- Job: carry the two rear deck posts of a 100 kg cargo cart across its thin-walled chassis.
- It lies under the top plate, between two side plates whose inner faces are 364 mm apart. Datum: midway between them, on the top plate's underside.
- Posts stand above at 163 mm to either side. Each is held by an M8 screw from below, with a 16 mm washer and a 13 mm head.
- The screws are driven from underneath, through 20 mm holes in the floor, whose upper face is 82 mm below the datum.
- Each post presses down with up to 450 N and pushes fore or aft with 110 N, acting 104 mm above the datum.
- The neighbours are welded, so hole positions wander by some tenths.
- Inside a closed box, but damp. 400 a year.

Bending is slight, since each post stands only 19 mm from a side plate: 450 N × 19 mm = 8.6 N m. Taken to the middle of a 40 mm deep section, the fore-and-aft push twists the member by 110 × 124 = 14 N m per post, and an open channel would give way to that far more easily than a closed tube.

So it is a 40 mm square tube of 6061-T6 with 2 mm walls, sawn to 364 mm to meet both side plates and welded in. Its flat top backs the thin plate under the posts.

The upper wall has a 10 mm hole for each M8 screw, loose enough for the weld's pull. The lower wall has a 20 mm hole in line, through which washer, screw head and driver pass. The screw then clamps on the upper wall alone and does not crush the tube. Saw and drill jig are all the tooling it needs.

The model, in build123d:

```python
"""Rear member, lying along y with z up. The origin is the middle of the tube, 20 mm below the brief's datum."""

from build123d import *

SIDE_T = 3
TUBE_WALL = 2
LOOSE = {5: 5.8, 6: 7, 8: 10}  # ISO 273 coarse, where welded pieces meet
SIDES = (-1, 1)  # right, left
WAIST_Y = 185
MEMBER = 40  # square tube under the posts
ACCESS_D = 20  # holes for the driver under the post screws
POST_Y = 163


def pair(x, y):
    return [(x, s * y) for s in SIDES]


def circles(*groups):
    """Holes for a sketch: each group is a diameter and its places."""
    with BuildSketch() as holes:
        for d, places in groups:
            with Locations(*places):
                Circle(d / 2)
    return holes.sketch


def square_tube(size, plane):
    with BuildSketch(plane) as section:
        Rectangle(size, size)
        Rectangle(size - 2 * TUBE_WALL, size - 2 * TUBE_WALL, mode=Mode.SUBTRACT)
    return section.sketch


half_length = WAIST_Y - SIDE_T
screw_x = 0

with BuildPart() as tube:
    extrude(square_tube(MEMBER, Plane.XZ), amount=half_length, both=True)
    for d, way in ((LOOSE[8], 1), (ACCESS_D, -1)):
        extrude(circles((d, pair(screw_x, POST_Y))), amount=way * MEMBER, mode=Mode.SUBTRACT)

result = tube.part
```
